- Loose cover for a heated cleaning tank. It keeps heat and spray in, and its drips must fall back into the bath.
- Datum: top of the tank's rim. The opening is 500 × 300 mm with 55 mm corners, and its edge is rounded at 5 mm.
- The rim's flat top runs from the rounded edge out to 524 × 320 mm.
- The basket's handles stand up to 17 mm below the datum.
- A knob, 26 mm high, is fixed in the middle of the upper side. With it on, nothing may stand more than 20 mm above the datum.
- Lifted with one hand, put on either way round, and unable to fall in.
- Steam and detergent up to 70 °C.
- 4,000 a year.

A flat sheet would slide about and drip over the rim. I sink the middle by 10 mm, so the lid centres itself and condensate falls from a face inside the opening. The sunk floor stays 7 mm above the basket's handles. It also lowers the knob, which ends about 17 mm above the rim.

The shape is one shallow draw in 0.8 mm 304, then a trim. The sinking also stiffens the thin sheet, and the lid weighs only about 1 kg. Sloped sides and 3 mm inner radii let the sheet flow and leave the tool.

The sunk part measures 494 × 294 mm at the rim, with 52 mm corners, so it has about 4.5 mm of play all round, with its sloped sides, and drops in easily. The outer edge is 520 × 316 mm. It overlaps the opening by 10 mm at the ends and 8 mm at the sides, so even when pushed fully across the lid still overlaps by about 3.5 mm and cannot fall in.

CAD program (CadQuery, mm):

```python
"""Lid."""

import cadquery as cq

SKIRT_R = 3
LID_L, LID_W, LID_R, LID_T = 520, 316, 6, 0.8
PLUG_L, PLUG_W, PLUG_R, PLUG_DEEP, PLUG_SLOPE, PLUG_EDGE = 494, 294, 52, 10, 3, 3


def rounded(length, width, radius):
    return cq.Sketch().rect(length, width).vertices().fillet(radius)


def lid_levels():
    return [(LID_T, LID_T, PLUG_EDGE + LID_T), (LID_T - PLUG_DEEP, LID_T + PLUG_SLOPE, PLUG_EDGE)]


def sunk_block(outline, edge, opening, levels):
    """A block with a rounded hollow: the upper face of a pressing."""
    top, bottom = levels[0][0], levels[-1][0] - 10
    block = (
        cq.Workplane("XY", origin=(0, 0, bottom))
        .placeSketch(rounded(*outline))
        .extrude(top - bottom)
        .faces(">Z")
        .edges()
        .fillet(edge)
    )
    sections = [
        rounded(opening[0] - 2 * inset, opening[1] - 2 * inset, opening[2] - inset).moved(
            cq.Location(cq.Vector(0, 0, z))
        )
        for z, inset, _ in levels
    ]
    block = block.cut(cq.Workplane("XY").placeSketch(*sections).loft(ruled=True))

    x, y = opening[0] / 2 + 1, opening[1] / 2 + 1
    for z, _, radius in levels:
        rim = cq.selectors.BoxSelector((-x, -y, z - 0.01), (x, y, z + 0.01))
        block = block.edges(rim).fillet(radius)
    return block


def lid_block():
    return sunk_block((LID_L + 20, LID_W + 20, LID_R + 10), SKIRT_R, (PLUG_L, PLUG_W, PLUG_R), lid_levels())


trim = cq.Workplane("XY").box(LID_L, LID_W, 4 * PLUG_DEEP).edges("|Z").fillet(LID_R)
lid = lid_block().faces("<Z").shell(-LID_T).intersect(trim)

result = lid
```
